- Ties an air cylinder's rod to two guide rods and carries the tool. Datum: the rod's axis and its end face, which the yoke rests on.
- Rod: 11 mm end, tapped M6. A low-head M6 x 10 screw, head 10 x 4 mm, must leave at least 5 mm of itself in the rod.
- Guide rods at ±29.7 mm: ends 5.02 mm for 4 mm, then a 4.85 mm nose 0.5 mm long, tapped M3 for M3 x 8 cap screws.
- Tool on the far face: two M5 screws at ±16.5 mm, and a 17 mm spigot 2.5 mm long.
- Stay inside a 55 mm square whose diagonal is the guides' line. Keep 9 mm circles clear at 29.7 mm on the other diagonal.
- Loads: 2.5 kN pull by the tool at the outer stop, 2.4 kN push at the inner one; 0.5 N·m about the axis, which bends each guide's root with 0.8 N·m.
- 2,000 a year.

The thickness stacks up from the rod: a 3 mm floor, the 4 mm screw head and 3 mm for the tool's spigot make 10 mm. I mill it from 6061-T6 bar, 20 mm wide and 72 mm long. Its 45° ends follow the square's sides, and the other diagonal stays open.

The guide rods resist turning only if they are held stiffly. Each presses into a reamed 5 mm seat, 4.5 mm deep with its last 0.5 mm at 4.9 mm, so the seat takes the bending and the M3 screw only keeps the rod home. All seats and through holes are cut from below in one set-up, which holds their spacing.

The 17 mm recess leaves 1.5 mm of wall each side. If the tool adds no stiffness, that section sees around 250 MPa at the outer stop and nearly as much reversed at the inner one. Aluminium tires under that, so the tool plate must be stiff. An R1 root eases the bending where the recess's floor meets its wall.

CAD program (FreeCAD, mm):

```python
"""Yoke."""

import math
import FreeCAD as App
import Part
from FreeCAD import Vector

EDGE = 0.3  # broken edges
RIM_BREAK = 0.2  # at the mouths of counterbores
HOLE_PITCH = 42
YOKE_L = 72
YOKE_W = 20
YOKE_T = 10
YOKE_TIP = 5
RECESS_D = 17
RECESS_DEPTH = 7
RECESS_ROOT_R = 1  # the floor is bent at each end of the stroke
CENTRE_HOLE_D = 6.6
TOOL_PITCH = 33
TOOL_THREAD = (5, 0.8)  # M5
TOOL_MOUTH_D = 5.3
GUIDE_SPAN = HOLE_PITCH * math.sqrt(2)
GUIDE_SCREW_BORE_D = 6.5
GUIDE_SCREW_BORE_DEPTH = 4
GUIDE_SCREW_HOLE_D = 3.2  # ISO 273 fine
POCKET_DEPTH = 4.5  # a reamed seat for each guide rod
POCKET_FOOT_D = 4.9  # the seat's last stretch stays as drilled
POCKET_FOOT_L = 0.5
GUIDE_D = 5


def circles(part, d, z):
    """The round edges of diameter d at height z."""
    return [e for e in part.Edges if isinstance(e.Curve, Part.Circle) and abs(2 * e.Curve.Radius - d) < 1e-4 and abs(e.Curve.Center.z - z) < 1e-4]


def yoke_corners():
    """The yoke's outline, anticlockwise: its 45 degree ends follow the body's sides."""
    shoulder = YOKE_L / 2 - (YOKE_W - YOKE_TIP) / 2
    end = [(shoulder, -YOKE_W / 2), (YOKE_L / 2, -YOKE_TIP / 2), (YOKE_L / 2, YOKE_TIP / 2), (shoulder, YOKE_W / 2)]
    return end + [(-x, -y) for x, y in end]


corners = [Vector(x, y, 0) for x, y in yoke_corners()]
yoke = Part.Face(Part.makePolygon(corners + corners[:1])).extrude(Vector(0, 0, YOKE_T))
yoke = yoke.makeChamfer(EDGE, [e for e in yoke.Edges if e.BoundBox.ZLength < 0.01])

holes = [
    Part.makeCylinder(CENTRE_HOLE_D / 2, YOKE_T),
    Part.makeCylinder(RECESS_D / 2, RECESS_DEPTH, Vector(0, 0, YOKE_T - RECESS_DEPTH)),
]
for x in (-GUIDE_SPAN / 2, GUIDE_SPAN / 2):
    foot = Vector(x, 0, 0)
    holes += [
        Part.makeCylinder(GUIDE_SCREW_HOLE_D / 2, YOKE_T, foot),
        Part.makeCylinder(GUIDE_SCREW_BORE_D / 2, GUIDE_SCREW_BORE_DEPTH, Vector(x, 0, YOKE_T - GUIDE_SCREW_BORE_DEPTH)),
    ]
tool_sink = (TOOL_MOUTH_D - TOOL_THREAD[0]) / 2
for x in (-TOOL_PITCH / 2, TOOL_PITCH / 2):  # for the tool's M5 screws
    foot = Vector(x, 0, 0)
    holes += [
        Part.makeCylinder(TOOL_THREAD[0] / 2, YOKE_T, foot),
        Part.makeCone(TOOL_MOUTH_D / 2, TOOL_THREAD[0] / 2, tool_sink, foot),
        Part.makeCone(TOOL_THREAD[0] / 2, TOOL_MOUTH_D / 2, tool_sink, Vector(x, 0, YOKE_T - tool_sink)),
    ]
for x in (-GUIDE_SPAN / 2, GUIDE_SPAN / 2):
    foot = Vector(x, 0, 0)
    holes += [
        Part.makeCone(GUIDE_D / 2 + EDGE, GUIDE_D / 2, EDGE, foot),
        Part.makeCylinder(GUIDE_D / 2, POCKET_DEPTH - POCKET_FOOT_L, foot),
        Part.makeCylinder(POCKET_FOOT_D / 2, POCKET_DEPTH, foot),
    ]
for hole in holes:
    yoke = yoke.cut(hole)
yoke = yoke.removeSplitter()

yoke = yoke.makeChamfer(RIM_BREAK, circles(yoke, RECESS_D, YOKE_T) + circles(yoke, GUIDE_SCREW_BORE_D, YOKE_T))
yoke = yoke.makeFillet(RECESS_ROOT_R, circles(yoke, RECESS_D, YOKE_T - RECESS_DEPTH))

result = yoke
Part.show(result)
```
